Hold a smooth 8 mm inductive switch upright against the side of a gripper, so that its height can be set and then stays put. Datum: the housing's upright flat and the switch's centreline.

The switch stands parallel to the flat, its axis 6 mm out. It goes up into an 8.5 mm hole in a ledge that overhangs the flat. Two M4 threads in the flat lie 11 mm to each side of the centreline, 7 mm below the ledge. Socket-head screws are driven from the front.

The robot shakes it and there is some oil mist. The switch must come out without the holder losing its place. Each gripper has three such positions: 600 a year.

Losing its place is the trap: if both screws clamp the switch, loosening them frees the holder too. So only one side is slit. The screw on the solid side fixes the holder to the flat. The other crosses a 1 mm slit that runs into the 8 mm bore, and its pull closes the bore on the switch.

The block is 34 mm wide and 12 thick, which puts the bore in the middle of its thickness at the required 6 mm. It is 14 mm high, so with the screws at mid-height it reaches right up to the ledge. The screw heads sit in counterbores 2.5 mm deep.

I mill it from 7075-T6, which springs back when the screw is loosened, and anodise it black against the oil mist. The bore is reamed for an even grip, with its ends chamfered 0.5 for the switch.

CAD program (CadQuery, mm):

```python
"""Sensor holder. Its back is z = 0 and the sensor lies along y. The screw at +x crosses the slit and clamps the sensor."""

import cadquery as cq

EDGE = 0.5
BARREL_JAW_FLAT = 118
SENSOR_AT = 124
SENSOR_D = 8
HOLDER_L, HOLDER_H, HOLDER_R, HOLDER_SLIT, HOLDER_SCREW_SIDE = 34, 14, 1, 1, 11
HOLDER_T = 2 * (SENSOR_AT - BARREL_JAW_FLAT)
M4_HOLE = 4.5
HOLDER_CBORE = 8
HOLDER_CBORE_DEPTH = 2.5

bore = (
    cq.Workplane("XZ", origin=(0, 0, HOLDER_T / 2))
    .circle(SENSOR_D / 2)
    .extrude(HOLDER_H / 2, both=True)
)
slit = cq.Workplane("XY", origin=(HOLDER_L / 2, 0, HOLDER_T / 2)).box(HOLDER_L, HOLDER_H, HOLDER_SLIT)

holder = (
    cq.Workplane("XY")
    .box(HOLDER_L, HOLDER_H, HOLDER_T, centered=(True, True, False))
    .edges("|Y")
    .fillet(HOLDER_R)
    .cut(bore)
    .edges(cq.selectors.RadiusNthSelector(-1))
    .chamfer(EDGE)
    .cut(slit)
    .faces(">Z")
    .workplane(origin=(0, 0, HOLDER_T))
    .pushPoints([(-HOLDER_SCREW_SIDE, 0), (HOLDER_SCREW_SIDE, 0)])
    .cboreHole(M4_HOLE, HOLDER_CBORE, HOLDER_CBORE_DEPTH)
)

result = holder
```
